- Gives a rubber shaft seal something clean to run on, where a track's drive shaft leaves the hull.
- Shaft: 25 mm, ground, in alloy steel that rusts.
- Datum: outer face of the shaft's bearing. The sprocket's hub begins at 12 mm and is drawn toward the bearing by a screw; this part passes that clamp on.
- Seal: 32 × 52 × 7, lying between 3 and 10 mm. It is pushed on after this part is in place.
- 60 rpm, both directions, in mud and grit.
- No water may creep in along the shaft.
- 200 a year.

Grit under a lip cuts a groove in time. On a separate ring that costs a small turned part; on the shaft it would cost the shaft. Stainless 304 keeps the running face free of rust pits, and at 60 rpm the lip slides at only 0.1 m/s.

The ring fills the 12 mm between bearing and hub, so it also works as the spacer of the clamped stack, with 3.5 mm of wall. At the hub's end the seal's taper and the hub's own chamfer leave a contact 1.2 mm wide, broken by the hub's 8 mm keyway: about 93 mm². The hub's M8 stainless screw clamps with some 12 kN, which is 130 MPa there; 304 yields at about 200. Outside it is 32 mm, the seal's size. The bore is 25.04, an easy slide over the shaft, and retaining compound in that gap keeps water from creeping under it.

Bore and running face are turned in one chucking, so the lip sees little runout. The running face is then plunge-ground on a mandrel to Ra 0.2 to 0.8, because the fine spiral that turning leaves would feed water under the lip in one direction of rotation. The outer edge facing the hub is a 30° taper down to 29 mm, 2.6 mm long, because the seal comes on from that side and a sharp corner would nick its lip. A 0.5 mm chamfer would be too little: it would lead the lip on from 31 mm, and a 32 mm seal needs about 29. The taper's corners are rounded to 0.5 mm and polished. The full 32 mm reaches to 9.3 mm from the bearing, so the lip still runs on it.

The model, in CadQuery:

```python
"""Seal sleeve. z runs outward along the shaft from the vehicle's middle: the bearing's outer face is at z = 263, the hub at 275."""

import cadquery as cq

B6205 = (25, 52, 15)
SHAFT_D = 25
BEARINGS_X = (211, 248)
HUB_X = 275
LEAD_D, LEAD_L, LEAD_R = 29, 2.6, 0.5  # the taper that leads the seal's lip on: small end, length, radius of its corners

a = BEARINGS_X[1] + B6205[2]
bore_r = (SHAFT_D + 0.04) / 2

sleeve = (
    cq.Workplane("XZ")
    .polyline(
        [
            (bore_r + 0.3, a),
            (16 - 0.8, a),
            (16, a + 0.8),
            (16, HUB_X - LEAD_L),
            (LEAD_D / 2, HUB_X),
            (bore_r + 0.3, HUB_X),
            (bore_r, HUB_X - 0.3),
            (bore_r, a + 0.3),
        ]
    )
    .close()
    .revolve(360, (0, 0, 0), (0, 1, 0))
)
taper = sleeve.faces("%CONE").faces(cq.selectors.AreaNthSelector(-1))
sleeve = taper.edges("%CIRCLE").fillet(LEAD_R)  # and polished

result = sleeve
```
